- Fixed half of a stop hinge, mounted on the left side board of a desk. It carries a drop-down writing board and stops it when level.
- Datum: the pivot axis, at the side board's front edge and level with the desk floor's top.
- Side board: pine, 20 mm thick. Its outer face slides past a guide 1 mm away, and its inner face must stay smooth for small drawers.
- The floor is let 9 mm into the side board's inner face, from datum height downwards. A shelf housing lies 58 to 64 mm up, from 84 mm back.
- The moving half has a 3.25 mm tongue with a 6 mm eye, and a 0.5 mm washer beside it. An 8 mm pin head must reach the tongue from outside.
- Its heel extends 21 mm behind the pivot and comes up to 9 mm below it, where it must be stopped.
- Load: 200 N down, 196 mm in front of the pivot.
- 120 a year.

Everything has to lie within the side board's thickness, so the cheek is a flat 8 mm S355 plate let into the outer face. It is laser cut, drilled and milled, then painted.

The front end is a fork with a 4 mm slot and two 2 mm prongs. The slot takes the tongue and washer with 0.25 mm to spare. An 8 mm bore in the outer prong lets the pin's head through.

Under the fork a flat pad, 12 to 21 mm behind the pivot, stops the heel. Keeping it away from the pin holds the force to about 39 / 0.0165 = 2.4 kN.

A 28 mm wide arm rises backwards at 38 degrees. Its three tapped M4 holes come 11, 43 and 75 mm above the floor, clear of the floor joint and the shelf housing. Screws enter from inside. The outer two are 104 mm apart and take about 500 N each from the moment. At the root of the fork, bending reaches about 80 MPa.

The model, in FreeCAD:

```python
"""Left cheek."""

import FreeCAD as App
import Part
from FreeCAD import Vector

BOARD = 20
OPENING = 465
GAP = 1
DRAWER_D = 415
FACE = OPENING - GAP
FLOOR = 22
DESK_D = DRAWER_D - BOARD
HEEL = FLOOR - GAP
FLOOR_LIP = 9
SEAM = 0.5
PLATE, KNUCKLE = 8, 7  # the arms of the hinges are as thick as their knuckles
FORK = 4
FORK_DEPTH = 12
PAD = 12
PRONG = (PLATE - FORK) / 2
PIVOT = 6
PIVOT_HEAD = 8
CHEEK_ANGLE, CHEEK_W, CHEEK_OFF = 38, 28, 6
CHEEK_SCREWS = (26, 78, 130)

X = Vector(1, 0, 0)


def side_disc(radius, thickness):
    """A disc around the pin, into the cheek from its outer face."""
    return Part.makeCylinder(radius, thickness, Vector(-FACE, 0, 0), X)


def on_cheek_axis(shape):
    """Place a shape with x as the depth into the cheek and y along the arm."""
    return shape.translated(Vector(-FACE, 0, -CHEEK_OFF)).rotated(Vector(0, 0, 0), X, CHEEK_ANGLE)


def cheek_arm():
    r = CHEEK_W / 2
    heel, tip = -2 * HEEL, CHEEK_SCREWS[-1]
    sides = Part.makePolygon([
        Vector(0, tip, r),
        Vector(0, heel, r),
        Vector(0, heel, -r),
        Vector(0, tip, -r),
    ])
    end = Part.Arc(Vector(0, tip, -r), Vector(0, tip + r, 0), Vector(0, tip, r)).toShape()
    profile = Part.Face(Part.Wire(sides.Edges + [end]))
    return on_cheek_axis(profile.extrude(X * PLATE))


def cheek_blank():
    points = [(SEAM, 0), (0, -KNUCKLE), (2 * PAD, KNUCKLE - 2 * FLOOR_LIP), (DESK_D, 0), (SEAM, DESK_D)]
    wire = Part.makePolygon([Vector(-FACE, y, z) for y, z in points + points[:1]])
    outline = Part.Face(wire).extrude(X * PLATE)
    knuckle = side_disc(KNUCKLE, PLATE)
    return cheek_arm().common(outline).fuse(knuckle).removeSplitter()


def make_left_cheek():
    # the pad, which stops the heel well away from the pin
    pad = Part.makeBox(FACE, DESK_D, FLOOR - FLOOR_LIP, Vector(-FACE, 0, -FLOOR))
    fork = on_cheek_axis(
        Part.makeBox(FORK, CHEEK_W, 2 * CHEEK_W, Vector(PRONG, FORK_DEPTH - CHEEK_W, -CHEEK_W))
    )
    pivot = side_disc(PIVOT / 2, PLATE)
    pivot_head = side_disc(PIVOT_HEAD / 2, PLATE / 2)
    cheek = cheek_blank().cut(pad).cut(fork).cut(pivot).cut(pivot_head)
    for u in CHEEK_SCREWS:
        cheek = cheek.cut(on_cheek_axis(Part.makeCylinder(4 / 2, PLATE, Vector(0, u, 0), X)))  # M4
    return cheek.removeSplitter()


result = make_left_cheek()
Part.show(result)
```
